A low roller conveyor carries 100 kg bags to a robot. Each roller turns on a fixed axle between two folded side sheets. Design the axle.

- Side sheets: 4 mm thick, inner faces 992 mm apart, each with a 13.5 mm hole on the roller's axis. They are thin and need holding at that distance.
- Roller: its ends contain bearings for a 20 mm axle, within 76 mm of one sheet and 20 mm of the other.
- Load: a short bag rests on four rollers or more; allow 500 N on one.
- The axle must not turn with the roller.
- A damaged roller must lift out without spreading the sides.
- Dust, and now and then a hosing down.
- Eleven per conveyor, 1,320 a year.

At 1,320 a year this should be little more than cut bar. It is 20 mm round S235, sawn to 992 mm so that it just fits between the sheets, with an M12 thread in each end. Bolts through the sheets clamp it, which stops it turning and makes every axle a spacer that holds the sides apart. With the chain guard and the roller's chains off and both bolts out, axle and roller lift straight up.

The bearings sit near the ends, so bending stays low: at most 236 N × 76 mm = 18 N·m, or 23 MPa.

M12 leaves 4 mm of steel round the thread. The 20 mm thread depth takes a 20 mm bolt, which enters 16 mm after passing the sheet. The axle needs no shoulders, flats or grooves. Zinc plating protects it from damp.

The part in FreeCAD (millimetres):

```python
"""Roller axle."""

import FreeCAD as App
import Part
from FreeCAD import Vector

UP = Vector(0, 0, 1)
DOWN = Vector(0, 0, -1)

PITCH = {4: 0.7, 5: 0.8, 6: 1, 8: 1.25, 10: 1.5, 12: 1.75, 16: 2}
BED_W = 1000
BED_T = 4
AXLE_D = 20
AXLE_LENGTH = BED_W - 2 * BED_T
AXLE_HOLES = [(12, Vector(0, 0, AXLE_LENGTH), DOWN, 20), (12, Vector(0, 0, 0), UP, 20)]


def tap_drill(size):
    return round(size - PITCH[size] + 0.01, 1)


def drilled_depth(size, depth):
    return depth + 3 * PITCH[size]


def drill(shape, holes):
    for size, point, along, depth in holes:
        drill_r = tap_drill(size) / 2
        drill_depth = drilled_depth(size, depth)
        shape = shape.cut(Part.makeCylinder(size / 2, depth, point, along))
        shape = shape.cut(Part.makeCylinder(drill_r, drill_depth, point, along))
        shape = shape.cut(Part.makeCone(drill_r, 0, 0.3 * tap_drill(size), point + along * drill_depth, along))
    return shape.removeSplitter()


part = Part.makeCylinder(AXLE_D / 2, AXLE_LENGTH)
part = drill(part, AXLE_HOLES)

result = part
Part.show(result)
```
